We need the rear cover for a single-stage gearhead with a 63 mm body. It carries the input bearing and seal, and it also has to keep the output carrier's rear bearing in place.

From the joint face, forward: that rear bearing, 35 x 47 x 7, has its back 1.5 mm inside the housing, in a 47.01 mm bore. Only its outer ring may be touched.

From the joint face, backward: the input bearing (outside 37) lies from 7.5 to 16.5 mm, and a shaft seal 32 mm outside and 5 wide from 18 to 23 mm. The cover ends at 26 mm, where a motor adapter with a 47 mm bore overlaps it by 3 mm and takes four M3 screws on 41 mm.

Eight M3 x 20 screws on a 54 mm circle hold the cover, clocked by a 3 mm dowel on that circle. Reaction torque reaches 16.2 N m at an emergency stop. Build rate: 3,000 a year.

The spigot does two jobs. At 46.99 mm it centres the cover in the housing, and at 1.5 mm long it reaches the rear bearing and backs it. Its 43 mm bore leaves a ring 2 mm thick, which meets the outer ring and stays clear of the inner one.

The cover is turned from aluminium 6061-T6 and painted. Spigot, bearing seat and neck share one axis. The input bearing's seat is 36.99 mm, with a snap-ring groove of 38.2 mm in front and a 1.5 mm shoulder behind, so the light press fit doesn't have to locate it.

The rim is 13 mm thick, which leaves 7 mm of each M3 x 20 screw in the housing. Behind it the body steps down to a 46.98 mm neck for the adapter, which also leaves the screw heads in the open. The neck's M3 threads are 7.5 mm deep.

CAD program (CadQuery, mm):

```python
"""Input cover B."""

import math
import cadquery as cq

EDGE, LEAD = 0.3, 0.5  # broken edge, lead-in chamfer
SPIGOT_PLAY = 0.02
DOWEL_PLAY = 0.02
SEAT_PLAY = 0.01  # H6 round the carriers' ball bearings: a carrier slides home by hand, turned until its teeth find the mesh
JOURNAL = 0.01
SPIGOT, GAP = 1.5, 0.5  # a bearing lies SPIGOT deep in its seat; running room between faces
PITCH = 0.5
CLEARANCE = 3.4
DOWEL, DOWEL_DEPTH = 3, 4
BODY_SCREWS, BODY_SCREW_ANGLE = 8, 22.5
REAR_OUTER = 47  # 6807
BEARING_OUTER, BEARING_WIDTH = 37, 9  # 6904
CLIP_GROOVE, CLIP_SLOT = 38.2, 1.6  # SB 37: groove diameter, groove width
SCREW, CIRCLE = 3, 54
SEAL_OUTER, SEAL_WIDTH, SEAL_SUNK = 32, 5, 3
NECK, NECK_END = 47, 26
ADAPTER_CIRCLE = 41
BODY, RIM = 63, 13
COVER_RECESS, INPUT_SEAT = 3.5, 7.5  # behind a cover's face: room for the carrier's tail, front of the input bearing


def blind_hole(d, depth, drill, deep, mouth):
    """A finished bore with a chamfered mouth over its pilot hole, from the origin up along z."""
    r = d / 2
    return (
        cq.Workplane("XZ")
        .polyline([
            (0, 0), (mouth / 2, 0), (r, mouth / 2 - r), (r, depth),
            (drill / 2, depth), (drill / 2, deep),
            (0, deep + drill / 2 * math.tan(math.radians(20))),
        ])
        .close()
        .revolve(360, (0, 0, 0), (0, 1, 0))
    )


spigot = (REAR_OUTER + SEAT_PLAY - SPIGOT_PLAY) / 2
rim = BODY / 2
neck = (NECK - SPIGOT_PLAY) / 2
recess = (REAR_OUTER - 4) / 2
seat = (BEARING_OUTER - JOURNAL) / 2  # grips the bearing's outer ring
groove = CLIP_GROOVE / 2
seal = SEAL_OUTER / 2
opening = (SEAL_OUTER - 3) / 2
shoulder = -INPUT_SEAT - BEARING_WIDTH
seal_floor = SEAL_WIDTH + SEAL_SUNK - NECK_END

# Half section (r, z): down the outside, then up the inside
section = [
    (spigot - EDGE, SPIGOT), (spigot, SPIGOT - EDGE), (spigot, 0),
    (rim - EDGE, 0), (rim, -EDGE),
    (rim, -RIM + LEAD), (rim - LEAD, -RIM), (neck, -RIM),
    (neck, -NECK_END + EDGE), (neck - EDGE, -NECK_END),
    (seal + LEAD, -NECK_END), (seal, -NECK_END + LEAD), (seal, seal_floor),
    (opening + EDGE, seal_floor), (opening, seal_floor + EDGE),
    (opening, shoulder - EDGE), (opening + EDGE, shoulder), (seat, shoulder),
    (seat, -INPUT_SEAT), (groove, -INPUT_SEAT),
    (groove, -INPUT_SEAT + CLIP_SLOT), (seat, -INPUT_SEAT + CLIP_SLOT),
    (seat, -COVER_RECESS - EDGE), (seat + EDGE, -COVER_RECESS), (recess, -COVER_RECESS),
    (recess, SPIGOT - EDGE), (recess + EDGE, SPIGOT),
]
body = cq.Workplane("XZ").polyline(section).close().revolve(360, (0, 0, 0), (0, 1, 0))

# body screws
body_screws = (
    cq.Workplane("XY")
    .polarArray(CIRCLE / 2, BODY_SCREW_ANGLE, 360, BODY_SCREWS)
    .circle(CLEARANCE / 2)
    .extrude(-RIM)
)

# The dowel only clocks the pieces; it slips into two blind holes, which shut it in.
dowel_depth = DOWEL_DEPTH + GAP
dowel = (
    blind_hole(DOWEL + DOWEL_PLAY, dowel_depth, DOWEL - 0.2, dowel_depth + 0.6, DOWEL + 0.6)
    .rotate((0, 0, 0), (1, 0, 0), 180)
    .translate((CIRCLE / 2, 0, 0))
)

# adapter screws
thread_depth = 2 * SCREW + 1.5
thread = blind_hole(SCREW, thread_depth, SCREW - PITCH, thread_depth + 2 * PITCH, SCREW + 0.3).val()
adapter_screws = (
    cq.Workplane("XY", origin=(0, 0, -NECK_END))
    .polarArray(ADAPTER_CIRCLE / 2, 0, 360, 4)
    .eachpoint(lambda loc: thread.moved(loc))
)

result = body.cut(body_screws).cut(dowel).cut(adapter_screws)
```
